The main gear pin of a servo stands in a plastic deck and would work loose there. Please design what goes between them. Datum: the deck's upper floor, z = 0, on the pin's axis. The deck is 1.8 mm thick here, with a hole of 4.96 mm right through, which opens to 5.26 mm over its top 0.3 mm. The pin is a hardened dowel, 2 mm m6, driven in from above down to z -1.8; it must sit tight and square. At a stall the pin pushes sideways with about 225 N. The lowest gear on the pin turns at up to 6,200 rpm, its underside at z 0.4, and needs a greased face to run on with 0.05 mm of play; its steel hub is 3.5 mm across, and flush with the aluminium wheel round it. One per servo makes 100,000 a year.

Bare in the deck, the pin would press on the plastic with 225 N / (2 x 1.8 mm) = 63 MPa. A 5 mm bush reaches 1.7 mm down, of which its own chamfer and the hole's lead-in leave 1.2 mm to bear: 225 N / (5 x 1.2 mm) = 38 MPa.

Free-cutting brass C360 turns quickly from bar and is a good partner for a steel hub running in grease. The aluminium wheel round the hub can touch the face too, but spur gears give no thrust, so the face carries little more than their weight. The body is knurled and 0.04 mm larger than its hole, with a 0.2 mm chamfer to start it.

A 6 mm flange, 0.35 mm high, rests on the deck's floor. It stops the bush at the right depth, and its top is the running face, 0.05 mm under the gear. That face is cut in a second set-up. The bore is reamed to between 1.994 and 2.000 mm, which holds the m6 dowel 0.002 to 0.014 mm tight; a common H7 reamer could leave it 0.008 mm loose. The bore is countersunk at the top to lead the pin in.

CAD program (FreeCAD, mm):

```python
"""Deck bush. z = 0 is its lower end, 1.7 mm under the deck's upper floor.

DECK_FLOOR and the constants that end in _Z are heights above the servo's bottom face.
"""

import FreeCAD as App
import Part
from FreeCAD import Vector

FACE_PLAY = 0.05
CENTRE_PIN_D = 2
WHEEL_1_Z = 23.1
BUSH_CHAMFER = 0.2
DECK_BUSH_Z, DECK_BUSH_D, DECK_BUSH_FLANGE_D = 21, 5, 6
DECK_BUSH_L = WHEEL_1_Z - FACE_PLAY - DECK_BUSH_Z
DECK_FLOOR = 22.7

bush = Part.makeCylinder(DECK_BUSH_D / 2, DECK_BUSH_L)
bush = bush.makeChamfer(BUSH_CHAMFER, [e for e in bush.Edges if e.CenterOfMass.z < 1e-6])

flange = Part.makeCylinder(
    DECK_BUSH_FLANGE_D / 2,
    DECK_BUSH_Z + DECK_BUSH_L - DECK_FLOOR,
    Vector(0, 0, DECK_FLOOR - DECK_BUSH_Z),
)
bush = bush.fuse(flange).removeSplitter()

hole = Part.makeCylinder(CENTRE_PIN_D / 2, DECK_BUSH_L + 2, Vector(0, 0, -1))
counter_sink = Part.makeCone(
    CENTRE_PIN_D / 2,
    CENTRE_PIN_D / 2 + BUSH_CHAMFER,
    BUSH_CHAMFER,
    Vector(0, 0, DECK_BUSH_L - BUSH_CHAMFER),
)
bush = bush.cut(hole).cut(counter_sink)

result = bush.removeSplitter()
Part.show(result)
```
